Design the piece that carries the two folding blades of a drone's rotor on its motor. It sits on the motor's flat top, centred by a shaft head 18 mm across and 2.5 mm high, over four M4 threads at 7 mm and 11.5 mm from the axis in x and y. The blades turn on 10 mm shoulder bolts with M8 ends, 30 mm from the axis in x. Each blade eye is 26 mm wide and 16 mm high, starts 13 mm above the motor's top, and has a 28 mm washer, 1 mm thick, on either side, with a 1.4 mm spring above. A plate over both blades holds the bolts' upper ends. The blades fold 96° either way. At full power each pulls outward with 4.1 kN and lifts 131 N, and together they tilt the hub with about 21 N m. Rain and spray; 80,000 a year.

A failure here throws a blade, so I forge the hub in 7075-T6 and mill only the faces and holes.

Two wings, 12 mm thick, carry the bolts. Even if one wing took the whole 4.1 kN, its section across the pivot, about 20 x 12 mm, would see 17 MPa from the pull itself. The blade pulls at the middle of its eye, 15 mm above the middle of the wing, so without the plate's help it would also bend the wing with 62 N m, which adds 128 MPa. The sum, 145 MPa, is about a third of the forging's yield strength of some 440 MPa. The M8 thread is 8.7 mm long. Above it a 10.1 mm pilot, 2 mm deep, holds the bolt's shoulder, so that the thread isn't bent at its root.

Between the wings a block rises to 31.4 mm and carries the plate. That leaves 19.4 mm over each wing: 16 for the eye, 2 for washers and 1.4 for the spring. The block is 29 mm wide, and 29.4 mm at its foot, which leaves 2.3 mm to blades folded at a right angle and 0.65 mm at 96°; one 2 mm wider would meet them there.

The four screws pass through the full height of the block, so they clamp plate and hub to the motor together. Beyond the block the wings are faced flat for the washers. A sharp inside corner between the block and the wings couldn't be forged soundly and would invite a crack at the wing's root, so this corner has a radius of 3 mm where it stays as forged, and 1 mm where it is milled, which ends 0.3 mm short of the washers. The forged land along the block's two ends is only 1.7 to 2.6 mm wide, so there the 3 mm radius runs out over the hub's edge, where neither washers nor blades reach.

The part in CadQuery (millimetres):

```python
"""Blade hub. z runs up the rotor's axis, and the motor's top lies at z = 87."""

import math
import cadquery as cq

FORGE_DRAFT = 3
FACE_STOCK = 0.8
HUB_Z = 87
HUB_SCREWS = [(x, y) for x in (-7, 7) for y in (-11.5, 11.5)]
PIVOT_X = 30
BOLT_PILOT, THREAD_RELIEF = (10.1, 2), (8.2, 3.3)  # diameter and depth in the hub
HUB_T = 12
WASHER_T = 1
WAVE_GAP = 1.4
BLADE_ROOT_T = 16
HUB_BLOCK_X = 14.5
BLADE_Z = HUB_Z + HUB_T + WASHER_T + BLADE_ROOT_T / 2
PLATE_Z = BLADE_Z + BLADE_ROOT_T / 2 + WASHER_T + WAVE_GAP
PLATE_X, PLATE_END_Y, PLATE_MID_Y = 43, 13, 20  # corners of the six-sided plate
PLATE_END_R, PLATE_MID_R = 11, 30
PIVOTS = [(PIVOT_X, 0), (-PIVOT_X, 0)]

SHAFT_HEAD_D = 18
HUB_SHOULDER = HUB_BLOCK_X + 0.2  # beyond it the hub is faced, for the washers and the folding shanks
HUB_FORGE_R, HUB_MILL_R = 3, 1  # inside corners at the block's foot, as forged and as milled
EDGE_STOCK = 0.7  # the forging's foot stands this far outside the plate's outline


def hub_forging():
    """The block's foot is rounded on a wider plate, then trimmed to the hub's outline, so that the radius runs out over the edge."""
    under, deck, top = HUB_Z - FACE_STOCK, HUB_Z + HUB_T + FACE_STOCK, PLATE_Z + FACE_STOCK

    block_outline = cq.Sketch().rect(2 * HUB_BLOCK_X, 34).vertices().fillet(7)
    block = (
        cq.Workplane("XY", origin=(0, 0, HUB_Z + HUB_T))
        .placeSketch(block_outline)
        .extrude(top - HUB_Z - HUB_T, taper=FORGE_DRAFT)
    )
    forging = (
        cq.Workplane("XY", origin=(0, 0, under))
        .box(120, 80, deck - under, centered=(True, True, False))
        .union(block)
        .edges(cq.selectors.BoxSelector((-20, -20, deck - 0.01), (20, 20, deck + 0.01)))
        .fillet(HUB_FORGE_R)
    )

    slope = (PLATE_MID_Y - PLATE_END_Y) / PLATE_X
    x = PLATE_X + EDGE_STOCK
    mid_y = PLATE_MID_Y + EDGE_STOCK * math.hypot(1, slope)
    end_y = mid_y - x * slope
    plate_outline = (
        cq.Sketch()
        .polygon([(-x, -end_y), (0, -mid_y), (x, -end_y), (x, end_y), (0, mid_y), (-x, end_y), (-x, -end_y)])
        .vertices("<X or >X")
        .fillet(PLATE_END_R + EDGE_STOCK)
        .reset()
        .vertices("<Y or >Y")
        .fillet(PLATE_MID_R + EDGE_STOCK)
        .reset()
    )
    envelope = (
        cq.Workplane("XY", origin=(0, 0, under))
        .placeSketch(plate_outline)
        .extrude(top - under, taper=FORGE_DRAFT)
    )
    return forging.intersect(envelope)


# top and bottom faces
milled = cq.Workplane("XY", origin=(0, 0, HUB_Z)).box(100, 100, PLATE_Z - HUB_Z, centered=(True, True, False))
hub = hub_forging().intersect(milled)

# seats for the washers, either side of the block
faced = (
    cq.Workplane("XY", origin=(HUB_SHOULDER, 0, HUB_Z + HUB_T))
    .box(50 - HUB_SHOULDER, 100, PLATE_Z - HUB_Z - HUB_T, centered=(False, True, False))
    .edges("|Y and <X and <Z")
    .fillet(HUB_MILL_R)
)
hub = hub.cut(faced).cut(faced.mirror("YZ"))

# shaft and screws
hub = (
    hub.copyWorkplane(cq.Workplane("XY", origin=(0, 0, PLATE_Z)))
    .pushPoints([(0, 0)])
    .hole(SHAFT_HEAD_D + 0.03)
    .pushPoints(HUB_SCREWS)
    .hole(4.3)
)

# pivot bolts
hub = hub.copyWorkplane(cq.Workplane("XY", origin=(0, 0, HUB_Z + HUB_T))).pushPoints(PIVOTS).hole(8)
for d, depth in (BOLT_PILOT, THREAD_RELIEF):
    hub = hub.pushPoints(PIVOTS).hole(d, depth)

result = hub
```
